The bell closes the lower end of a drone motor's rotor. It joins the magnet ring to the shaft and the propeller.

Datum: the face toward the motor, z = 0, on the shaft's axis.
- Ring: steel, 92 mm bore, 96 mm outside, standing on z = 0; to be centred and bonded. The magnets in it start at z = 4 mm.
- Coils, fixed: radius 31 to 41 mm, down to z = 1.5 mm.
- Shaft: a 32 mm flange on z = 0 and a 12.04 mm press seat. Its end reaches z = −7 mm and must also centre the propeller hub below.
- Propeller hub: a bar 102 mm long and 32 mm wide, flat against the underside. Four M4 screws on a 24 mm circle pass through to the flange.
- Torque: 9 N·m from the ring. Speed: up to 7,100 rpm.
- Cooling air must get through.
- 1,200 a year.

Everything that must run true is round, so the bell is turned from 6061-T6 and its holes are milled afterwards.

The disc is 96 mm across and 4 mm thick. That leaves 3 mm of the shaft's end standing out to centre the propeller hub. A lip 3 mm high and 2.5 mm thick enters the ring and stays 1 mm below the magnets. About 2.2 mm of its height is bonded after the chamfers, some 640 mm². The 9 N·m torque makes 196 N there, or 0.3 MPa.

Six curved vents, 14 mm wide at 32 mm radius, let the air through. The propeller's bar covers two of them, and the other four leave about 1,370 mm² open. The spokes between vents narrow to 5.8 mm. Each carries 47 N, which bends it with less than 15 MPa.

The 2 mm chamfer on the outer lower edge takes off the sharp corner.

The model, in CadQuery:

```python
"""Rotor bell. The face toward the motor, the brief's z = 0, lies at z = -52 here."""

import math
import cadquery as cq

CLEAR = {3: 3.4, 4: 4.5, 5: 5.5}
LEAD_IN = 0.5
POD_D = 96
STATOR_D = 86
MAGNET_T = 2.5
AIR_GAP = 0.5
RING_BORE = STATOR_D + 2 * (AIR_GAP + MAGNET_T)
BELL_TOP, BELL_T, BELL_LIP, BELL_LIP_T, BELL_CHAMFER = -52, 4, 3, 2.5, 2
VENTS, VENT_R, VENT_W, VENT_ARC = 6, 32, 14, 24
BEARING_BORE = 12
GLUE = 0.06  # play of a bonded seat, on the diameter
BELL_BOTTOM, LIP_R = BELL_TOP - BELL_T, (RING_BORE - GLUE) / 2
PROP_SCREW_R = 12


def turned(x, y, angle):
    c, s = math.cos(math.radians(angle)), math.sin(math.radians(angle))
    return x * c - y * s, x * s + y * c


def circle_of(radius, count, start=0):
    return [turned(radius, 0, start + 360 * k / count) for k in range(count)]


PROP_SCREWS = circle_of(PROP_SCREW_R, 4, 45)


def spun(outline):
    """A body of revolution about z from its (radius, height) outline."""
    return cq.Workplane("XZ").polyline(outline).close().revolve(360, (0, 0), (0, 1))


bell = spun([(BEARING_BORE / 2, BELL_BOTTOM), (POD_D / 2 - BELL_CHAMFER, BELL_BOTTOM), (POD_D / 2, BELL_BOTTOM + BELL_CHAMFER), (POD_D / 2, BELL_TOP), (LIP_R, BELL_TOP), (LIP_R, BELL_TOP + BELL_LIP - LEAD_IN),
             (LIP_R - LEAD_IN, BELL_TOP + BELL_LIP), (LIP_R - BELL_LIP_T, BELL_TOP + BELL_LIP), (LIP_R - BELL_LIP_T, BELL_TOP), (BEARING_BORE / 2 + LEAD_IN, BELL_TOP), (BEARING_BORE / 2, BELL_TOP - LEAD_IN)])

inner, outer = VENT_R - VENT_W / 2, VENT_R + VENT_W / 2
vents = cq.Workplane("XY", origin=(0, 0, BELL_BOTTOM))
for k in range(VENTS):
    middle = 360 * k / VENTS + 30
    start, end = middle - VENT_ARC / 2, middle + VENT_ARC / 2
    vents = (
        vents.moveTo(*turned(outer, 0, start))
        .threePointArc(turned(outer, 0, middle), turned(outer, 0, end))
        .threePointArc(turned(VENT_R, VENT_W / 2, end), turned(inner, 0, end))
        .threePointArc(turned(inner, 0, middle), turned(inner, 0, start))
        .threePointArc(turned(VENT_R, -VENT_W / 2, start), turned(outer, 0, start))
        .close()
    )
bell = bell.cut(vents.extrude(BELL_T))

screw_holes = (
    cq.Workplane("XY", origin=(0, 0, BELL_BOTTOM))
    .pushPoints(PROP_SCREWS)
    .circle(CLEAR[4] / 2)
    .extrude(BELL_T)
)
bell = bell.cut(screw_holes)

result = bell
```
